We need the lid that shuts a drone's battery for good. Buyers push the pack into a tunnel hundreds of times, and parcels get dropped, so it must never open.

Datum: x rearward from the craft's middle, z up from the floor. The PC-ABS case has its rim at z 12.35, from x −28.7 to 38.4. It is 8.95 mm wide each side of the middle in front, widens by 0.6° rearward, and has cut corners at the tail. A step 0.53 mm wide and 0.2 mm deep runs round its opening. The walls are about 1 mm.

The tunnel's roof is at z 13.7 in front and rises by 0.6°; leave 0.2 mm. The cell's top is at z 12.05 and needs 0.4 mm for swelling. In the front wall, a slot 7.3 mm wide at the rim narrows by 3.5° a side down to a socket whose top is at z 8.6. Behind it lies a circuit board, from x −27.3 to −20.8, 14.6 mm wide, top at z 10.9, which must not lift. The cell's tabs lie on it, out to 6.3 mm each side of the middle.

30,000 a year.

An ultrasonic weld closes the pack without screws or glue, and it works best between like plastics, so the lid is PC-ABS too.

Under its edge runs a ridge, moulded sharp and 0.34 mm high. The horn melts it into the case's step, where it ends up 0.5 mm wide and 0.2 mm deep. The ridge also places the lid sideways, so nothing else has to reach down beside the cell.

The top follows the tunnel's slope at 0.2 mm, which makes the lid 1 mm thick in front and about 1.7 mm at the tail. Its underside is at z 12.5, so the cell has 0.45 mm to swell.

In front a tapered tongue fills the slot with 0.08 mm of play a side and stops 0.15 mm above the socket. Two ribs behind it end 0.25 mm over the circuit board's edges and keep it from lifting. All of these point downward, so the mould opens straight.

The part in build123d (millimetres):

```python
"""Battery lid, drawn as welded, with its ridge melted flat; for the mould, make_battery_lid(welded=False) gives the sharp ridge."""

import math
from functools import cache
from build123d import *

DRAFT = 1.2
BAY_WALL, BAY_TAPER = 1.3, 0.6  # the bay is the drone's tunnel for the pack; it opens toward the rear by this many degrees
BAY_STOP = -28.7
BAY_LOW = 2.2
BAY_TOP = 15
BAY_FLOOR = 1.75
KEY_TOP = 7.6
PLUG, PLUG_Z, PLUG_FLOAT = (6, 6.2, 3.4), 6.9, 0.15  # A30 housing; it floats in its seat
PACK_PLAY, PACK_WALL, PACK_END = 0.2, 1.05, 38.4
PACK_FRONT = BAY_STOP  # the bay's wall stops it, not the plug
PACK_HALF, PACK_FLOOR, PACK_RIM, PACK_ROOF = 8.95, 5.15, 12.35, 12.5  # at its front
PACK_TAIL = [(35.7, 9.9), (PACK_END, 5.7)]
ROOM_END = 36.3
PACK_FILLET = 0.6  # half a wall, in the case's inside corners; the bevels along its foot keep the wall even there
REBATE_PLAY, STEP_WALL, LAND = 0.4, 1, (4, 0.3)  # the case's play round each of two keys that stand in the tunnel, its wall over them, and a land on that wall under the circuit board
STEP_TOP = KEY_TOP + REBATE_PLAY + STEP_WALL
PROTECTION, PROTECTION_Z = (6.5, 14.6, 1.6), STEP_TOP + LAND[1]  # it lies flat over the socket, whose tails pass through it
PROTECTION_TOP = PROTECTION_Z + PROTECTION[2]
DIRECTOR, WELD_DEEP = (0.5, 0.34), 0.2  # the lid's ridge for ultrasonic welding, and the step in the case's rim that it melts into


def tan(degrees):
    return math.tan(math.radians(degrees))


def whole(half):
    """An outline that is symmetric about its first axis, from the half on the positive side."""
    return [*half, *((a, -b) for a, b in reversed(half) if b)]


def upright(half):
    """An outline that is symmetric about its second axis."""
    return [*half, *((-a, b) for a, b in reversed(half) if a)]


def grown(points, by):
    """A polygon with its sides moved outward."""
    ring = [complex(*p) for p in points]
    hand = math.copysign(1, sum((a.conjugate() * b).imag for a, b in zip(ring, ring[1:] + ring[:1])))
    out = []
    for a, b, c in zip(ring[-1:] + ring[:-1], ring, ring[1:] + ring[:1]):
        m, n = (-1j * hand * d / abs(d) for d in (b - a, c - b))
        p = b + by * (m + n) / (1 + (m.conjugate() * n).real)
        out.append((p.real, p.imag))
    return out


def plan(points, z0, z1):
    """A prism along z over an outline in x and y."""
    return Solid.extrude(Face(Wire.make_polygon([(x, y, z0) for x, y in points])), (0, 0, z1 - z0))


def rect(x0, x1, y0, y1):
    return [(x0, y0), (x1, y0), (x1, y1), (x0, y1)]


def block(x0, x1, y0, y1, z0, z1):
    return plan(rect(x0, x1, y0, y1), z0, z1)


def stack(*levels):
    """A solid through outlines in x and y, each at its height."""
    return Solid.make_loft([Wire.make_polygon([(x, y, z) for x, y in points]) for points, z in levels], ruled=True)


def drafted(points, z0, z1, degrees=DRAFT):
    """A prism that narrows from z0 toward z1."""
    return stack((points, z0), (grown(points, -abs(z1 - z0) * tan(degrees)), z1))


def lengthwise(sections, ruled=True):
    """A solid through outlines in y and z, each at its x."""
    return Solid.make_loft([Wire.make_polygon([(x, y, z) for y, z in points]) for x, points in sections], ruled=ruled)


def both(*shapes):
    """The shapes, and their mirror images on the other side."""
    return [*shapes, *(s.mirror(Plane.XZ) for s in shapes)]


def flare(x):
    """How far the bay has opened at x."""
    return (x - BAY_STOP) * tan(BAY_TAPER)


def pack(top):
    """The pack's outside, below or above its seam: it tapers as the bay does."""
    low, high = BAY_LOW + BAY_FLOOR + PACK_PLAY, BAY_TOP - BAY_WALL - PACK_PLAY

    def section(x):
        half, f = PACK_HALF + flare(x), flare(x)
        if top:
            return x, upright([(half, PACK_RIM), (half - 0.02, PACK_RIM + 0.3 + f), (half - 0.6, high + f)])
        return x, upright([(half - 0.9, low - f), (half - 0.15, low + 1.2 - f), (half, PACK_RIM)])

    outline = whole([(PACK_FRONT, 12), (PACK_TAIL[0][0] - 1.35, 12), PACK_TAIL[1]])
    ends = stack((outline, PACK_RIM), (grown(outline, -0.1), 16)) if top else stack((grown(outline, -0.2), 2), (outline, PACK_RIM))
    return lengthwise([section(x) for x in (BAY_STOP - 1, PACK_END + 1)]) & ends


def pack_room():
    return whole([(PACK_FRONT + PACK_WALL, PACK_HALF - PACK_WALL), (ROOM_END - 1, PACK_HALF - PACK_WALL + 0.5), (ROOM_END, 6.4)])


def socket_slot(more=0):
    """Open to the rim of the case's front wall, with 3.5 degrees of draft."""
    half = PLUG[1] / 2 + 0.1 + (PACK_RIM - PACK_FLOOR) * tan(3.5) + more
    return drafted(rect(BAY_STOP - 0.8, BAY_STOP + BAY_WALL + 1, -half, half), PACK_RIM, PACK_FLOOR - more, 3.5)


def seam(tip, high):
    """A ridge under the inner half of the rim, so wide at its tip; it stops at the socket's slot."""
    middle = DIRECTOR[0] / 2 + 0.03
    outer, inner = (stack((grown(pack_room(), middle + k * DIRECTOR[0] / 2), PACK_RIM), (grown(pack_room(), middle + k * tip / 2), PACK_RIM - high)) for k in (1, -1))
    return outer.cut(inner, block(PACK_FRONT - 1, PACK_FRONT + 2, -4.2, 4.2, 10, 14))


@cache
def make_battery_lid(welded=True):
    wall_x = pack_room()[0][0]
    with BuildPart() as lid:
        add(pack(True))
        add(drafted(grown(pack_room(), -0.1), PACK_RIM, PACK_ROOF), mode=Mode.SUBTRACT)
        add(seam(DIRECTOR[0], WELD_DEEP) if welded else seam(0.04, DIRECTOR[1]))
        # a tongue shuts the socket's slot, and two ribs beside it hold the protection module down; the ridge in the rim's step sets the tail, so that nothing reaches down to the pouch
        add(socket_slot(-0.08) & drafted(rect(PACK_FRONT + 0.02, wall_x + 0.15, -5, 5), PACK_RIM, PLUG_Z + PLUG[2] / 2 + PLUG_FLOAT))
        x, y, corner = wall_x + 0.1, PACK_HALF - PACK_WALL - 0.1, PACK_FILLET * 0.6
        add(both(drafted([(x, y - 1.2), (wall_x + 5, y - 1.2), (wall_x + 5, y), (x + corner, y), (x, y - corner)], PACK_ROOF, PROTECTION_TOP + 0.25)))
    return lid.part


result = make_battery_lid()
```
